After rolling, a dough sheet tends to wrap around the smooth steel rollers of a pasta machine; this part peels it off. The roller is 25 mm in diameter and 146.4 mm long, with a ground surface that must not be scored. The part touches it along its lowest line and runs away from there at 40 degrees below the tangent, pointing against the surface's motion. It is carried by a flat steel ledge, 5.5 mm wide, whose near edge is 17.5 mm from the line of contact. The ledge is placed so that the roller pushes the part back by 0.7 mm, and by up to 1.6 mm at one of the two rollers, which moves when the sheet's thickness is set. Each machine has two, which makes 100,000 a year. Flour and moist dough are always present, and cleaning is by brush only.

A rigid edge would either leave a gap or score the roller, so this is a leaf spring: flat 301 stainless strip, 0.3 mm thick. Pushed back 1.6 mm at 40 degrees, it bends 1.6 / cos 40° = 2.1 mm over its 17.5 mm free length. That gives about 590 MPa, which hard-rolled strip bears, and a force square to the strip of about 0.5 N per millimetre of edge. The roller pushes at 40 degrees to that, so the edge presses on it with 0.5 / cos 40° = 0.7 N per millimetre; at 0.7 mm it is 0.3 N.

The width is 17.5 + 5.5 = 23 mm, so the back covers the ledge fully and can be spot welded there. The length equals the roller's, 146.4 mm, because dough left at the ends would build up.

The working edge is ground to a 20 degree chisel, thin enough to get between sheet and steel. Otherwise the piece is a plain rectangle: blanked flat, with no bends or holes for dough to collect in.

The model, in CadQuery:

```python
"""Scraper: flat spring strip with a chisel edge.

The working edge lies along x, and y runs from it back to the ledge. The face at z = 0 is on the roller's side and lies on the ledge.
"""

from math import radians, tan
import cadquery as cq

HALF = 75
BUSH_FLANGE = 1.5
END_PLAY = 0.3
BODY = HALF - BUSH_FLANGE - END_PLAY
SCRAPER_W = 23
BLADE_T, BLADE_BEVEL = 0.3, 20  # thickness, and the edge's angle in degrees
width = SCRAPER_W

blade = (
    cq.Workplane("YZ")
    .polyline([(0, 0), (width, 0), (width, BLADE_T), (BLADE_T / tan(radians(BLADE_BEVEL)), BLADE_T)])
    .close()
    .extrude(BODY, both=True)
)

result = blade
```
